This part holds a pinion on the shaft of a servo motor inside a robot's gear room.
- The shaft is 22 mm in diameter, with an M8 thread in its end. It ends 2 short of the pinion's face.
- The pinion's bore is 22, and its keyway reaches 13.8 from the axis. The tooth roots lie 21.5 from the axis, and the mating gear runs right beside them.
- The M8 cap screw is class 12.9, with a 13 mm head, and is tightened fully, to about 30 kN. That force must reach the pinion and press it on the shaft's shoulder.
- The key carries the torque.
- There are 23 mm free in front of the pinion, screw head included.
- It runs in grease at up to 3,000 rpm.
- 300 a year.

A standard washer would dish into the 22 mm bore under 30 kN, so this is a thick disc, laser-cut from S355 plate.

Its diameter of 32 mm reaches past the keyway and bears on a ring about 5 mm wide round the bore. It also stays 5.5 mm inside the tooth roots, clear of the mating gear.

At 6 mm thick, the shear round the screw's head is 30,000 / (π × 13 × 6) = 122 MPa. Disc and head together take 14 of the 23 mm. The hole is 9 mm, the normal clearance for M8. Tumbling takes off the burrs, which would otherwise end up in the grease.

The part in build123d (millimetres):

```python
"""J4 end washer."""

from collections import namedtuple
from build123d import *

ORIGIN = (0, 0)
Thread = namedtuple("Thread", "pitch clear head key")
M = {3: Thread(0.5, 3.4, 5.5, 2.5), 4: Thread(0.7, 4.5, 7, 3), 5: Thread(0.8, 5.5, 8.5, 4), 6: Thread(1, 6.6, 10, 5),
     8: Thread(1.25, 9, 13, 6), 10: Thread(1.5, 11, 16, 8), 12: Thread(1.75, 13.5, 18, 10), 16: Thread(2, 17.5, 24, 14)}
J4_WASHER = (32, 6)


def disc(diameter, about=ORIGIN):
    return Face(Wire.make_circle(diameter / 2, Plane((*about, 0))))


face = disc(J4_WASHER[0])
thick = J4_WASHER[1]
holes = [([ORIGIN], M[8].clear)]
windows = ()

with BuildPart() as part:
    with BuildSketch():
        add(face)
        add([*windows, *(disc(d, spot) for spots, d in holes for spot in spots)], mode=Mode.SUBTRACT)
    extrude(amount=thick)

result = part.part
```
